A motor on a robot's turret moves the forearm through a crank on the shoulder axis and a push-pull link. This is the crank. Widths are to the left of the arm's mid-plane.

- A drive pulley bears on it at 13 mm, with a tapered octagonal key 16 mm across flats and 1 mm high. Four M3 screws at 11.5 mm radius enter it by 6 mm.
- It turns on an F686 bearing (13 × 5 mm, flange 15 × 1.1 mm) put in from the right. The upper arm turns beside it, up to 5.5 mm.
- The link's pin is M4, 40 mm from the shoulder axis. The link fills 0 to 6 mm, and its bearing's inner ring ends at 5 mm.
- At home a fixed stop meets its underside 28 to 32 mm from the axis, measured along the crank.
- Stall torque 1.8 N m, which puts up to 73 N on the pin.
- Needed: 200 a year, no moulds.

Between the link at 6 mm and the pulley at 13 mm there are 7 mm. The crank takes 6.5 of them and leaves 0.5 mm for the link to pass.

It is a flat lever in PLA, printed on the face that meets the pulley. The layers then lie in the plane of the bending. The hub is 30 mm across, enough for the four screws round the bearing, and the flanks run straight down to a 14 mm tip. A straight underside also gives the fixed stop a flat to meet.

At the two screw holes nearest the pin, 32 mm from it, a stall bends it with 45 N × 32 mm = 1.4 N m. The section there is 6.5 × 27.3 mm less two 2.5 mm holes, so the stress from this is about 2.2 MPa. The link's bearing also pulls 7.25 mm to the right of the crank's own middle. Of the 73 N on the pin, 58 N run along the crank and bend it sideways with 0.42 N m, which adds 2.7 MPa, and the pull itself adds 0.4 MPa. The sum, 5.3 MPa, is about a tenth of PLA's strength.

The octagonal recess centres the pulley, and the screws form threads in 2.5 mm holes. Round the pin a 1.5 mm land reaches into the link's eye and touches only the bearing's inner ring. The seat is reamed and the pin's hole drilled.

CAD program (build123d, mm):

```python
"""Crank."""

import math
from functools import cache
from build123d import *

CRANK = 40  # from the shoulder axis to the link's pin
CLEAR = {2.3: 2.5, 3: 3.4, 4: 4.2, 6: 6.2}
PILOT = 2.5  # M3 screws form their own threads in the prints, two diameters deep
LEAD_IN = 0.4
LAYER = 0.25  # heights that fit are whole layers
BEARING_W = 5
FLANGE_T = {4: 1, 6: 1.1}
SEAT_D, RECESS_D, RECESS = 12.95, 15.2, 1  # reamed seat, 0.05 tight
PROUD = FLANGE_T[6] - RECESS  # an F686 stands so far out of its print
SEAT_DEPTH, RUN_OUT = BEARING_W - PROUD, 0.4  # a blind seat goes on so far for the reamer
NECK_D = 8.7
LAND_D = {4: 6.8, 6: 8.2}  # raised lands that bear on the inner rings only
WHEEL_IN = 13
HUB_SCREW_R, KEY_AF, KEY_H = 11.5, 16, 1  # a tapered octagon centres and keys each pulley
CRANK_IN, CRANK_HUB, CRANK_TIP = 6.5, 30, 14
FORE_Y = 7
LEFT = (0, 1, 0)


def polar(r, angle):
    return r * math.cos(math.radians(angle)), r * math.sin(math.radians(angle))


CRANK_TAPER = math.degrees(math.asin((CRANK_HUB - CRANK_TIP) / 2 / CRANK))
HUB_SCREWS = [polar(HUB_SCREW_R, 45 + 90 * k) for k in range(4)]


def flank(y):
    """The side plane at y: its sketches are in x and z."""
    return Plane.XZ.offset(-y)


def axle(x, y, z, side):
    """A place whose own z points to that side."""
    return Plane((x, y, z), x_dir=(1, 0, 0), z_dir=(0, side, 0)).location


def corners(at, across, first, last):
    """An octagon's corners from first to last; corner 0 is 22.5 degrees above its x."""
    r = across / 2 / math.cos(math.pi / 8)
    return [(at[0] + polar(r, 22.5 + 45 * k)[0], at[1] + polar(r, 22.5 + 45 * k)[1]) for k in range(first, last + 1)]


def mirrored(points):
    return points + [(x, -y) for x, y in reversed(points)]


def turned(profile):
    with BuildPart() as shape:
        with BuildSketch(Plane.XZ):
            Polygon(*profile, align=None)
        revolve(axis=Axis.Z)
    return shape.part


@cache
def bore(d, depth):
    """A hole with a lead-in."""
    return turned([(0, 0), (d / 2 + LEAD_IN, 0), (d / 2, -LEAD_IN), (d / 2, -depth), (0, -depth)])


@cache
def seat(depth, recess=RECESS, on_bed=False, neck=False):
    """Seat of a flanged bearing, its flange sunk. On the bed the shoulder is five bridged lands, so that it prints without supports.
    Behind the bearing a neck may narrow it."""
    r = SEAT_D / 2
    ledge = RECESS_D / 2 - 0.15 if on_bed else r + 0.3
    wall = [(r, -SEAT_DEPTH - RUN_OUT), (NECK_D / 2, -FORE_Y), (NECK_D / 2, -depth)] if neck else [(r, -depth)]
    with BuildPart() as room:
        add(turned([(0, 0), (RECESS_D / 2, 0), (RECESS_D / 2, -recess), (ledge, -recess), (r, r - ledge - recess), *wall, (0, -depth)]))
        if on_bed:
            with BuildSketch(Plane.XY.offset(-recess)):
                Circle(RECESS_D)
                RegularPolygon(r + 0.1, 5, major_radius=False, mode=Mode.SUBTRACT)
            extrude(amount=-depth, mode=Mode.SUBTRACT)
    return room.part


@cache
def land(d, height):
    r = LAND_D[d] / 2
    return turned([(0, 0), (r + height, 0), (r, height), (0, height)])


@cache
def key(play=0):
    """The tapered octagon on an arm pulley, or with play its pocket, which runs out into the bearing's seat."""
    with BuildPart() as boss:
        with BuildSketch():
            RegularPolygon(KEY_AF / 2 + play, 8, major_radius=False, rotation=22.5)
        extrude(amount=KEY_H + (5 * LAYER if play else 0), taper=45)
    return boss.part


hub, tip = polar(CRANK_HUB / 2, 90 - CRANK_TAPER), polar(CRANK_TIP / 2, 90 - CRANK_TAPER)
thick = WHEEL_IN - CRANK_IN
with BuildPart() as crank:
    with BuildSketch(flank(CRANK_IN)):
        Polygon(*mirrored([corners((CRANK, 0), CRANK_TIP, 0, 0)[0], (CRANK + 3, tip[1] - (3 - tip[0]) * math.tan(math.radians(CRANK_TAPER))),
                           hub, *corners((0, 0), CRANK_HUB, 2, 3)]), align=None)
    extrude(amount=thick, dir=LEFT)
    with Locations(axle(CRANK, CRANK_IN, 0, -1)):
        add(land(4, CRANK_IN - BEARING_W))
        Cylinder(CLEAR[4] / 2, 2 * thick, mode=Mode.SUBTRACT)
    with Locations(axle(0, CRANK_IN, 0, -1)):
        add(seat(thick), mode=Mode.SUBTRACT)
    with Locations(axle(0, WHEEL_IN, 0, -1)):
        add(key(0.1), mode=Mode.SUBTRACT)
    with Locations(*[axle(x, WHEEL_IN, z, 1) for x, z in HUB_SCREWS]):
        add(bore(PILOT, thick), mode=Mode.SUBTRACT)

result = crank.part
```
